One removable pin is to serve seven joints of a power wheelchair, 2,100 pins a year. In every joint the outer faces are 33 mm apart and the holes are 12.2 mm. Some joints are two 6 mm lugs with a 20 mm wide actuator eye between them, bored 12.05 mm. Others are a folded clevis round a 22 mm tube, or a 10 mm strut beside a small roller. The hardest-worked pin holds the leg rest's actuator, which pushes 6.5 kN when the rider stands on the footplate. Joints turn slowly through part of a circle, outdoors, and a mechanic must be able to open them with hand tools.

Since all seven joints share a 33 mm grip, one turned pin does for all. Its diameter is 11.95 mm, to slide into the 12.05 mm eye.

At 6.5 kN the two shear planes see 6,500/(2 × 112) = 29 MPa. Bending between lugs and eye gives 3,250 × 8.5/168 = 164 MPa. 42CrMo4 carries that with room for shocks, and zinc plating keeps the pin from rusting into its holes.

One end has a 15.6 mm head, 2 mm thick. The other has a 9 mm groove, 1.15 mm wide, for a standard 1.1 mm snap clip, so a screwdriver opens the joint. The groove starts 33.7 mm under the head, which leaves 0.7 mm for plate tolerance and paint. It lies outside the lugs, where the pin no longer bends. A chamfered tip helps the pin find the far hole.

CAD program (CadQuery, mm):

```python
"""Lug pin."""

import cadquery as cq

PIN_D = 11.95
CLIP_GROOVE = 9
CLIP_T = 1.1
PIN_PLAY = 0.7
LUG_T = 6
LUG_GAP = 21

LUG_GRIP = LUG_GAP + 2 * LUG_T
grip = LUG_GRIP

r, g, z = PIN_D / 2, CLIP_GROOVE / 2, -grip - PIN_PLAY
result = (
    cq.Workplane("XZ")
    .polyline([(0, 2), (7.4, 2), (7.8, 1.6), (7.8, 0), (r, 0), (r, z), (g, z), (g, z - CLIP_T - 0.05), (r, z - CLIP_T - 0.05),
               (r, z - 3), (r - 0.6, z - 3.6), (0, z - 3.6)])
    .close()
    .revolve(360, (0, 0, 0), (0, 1, 0))
)
```
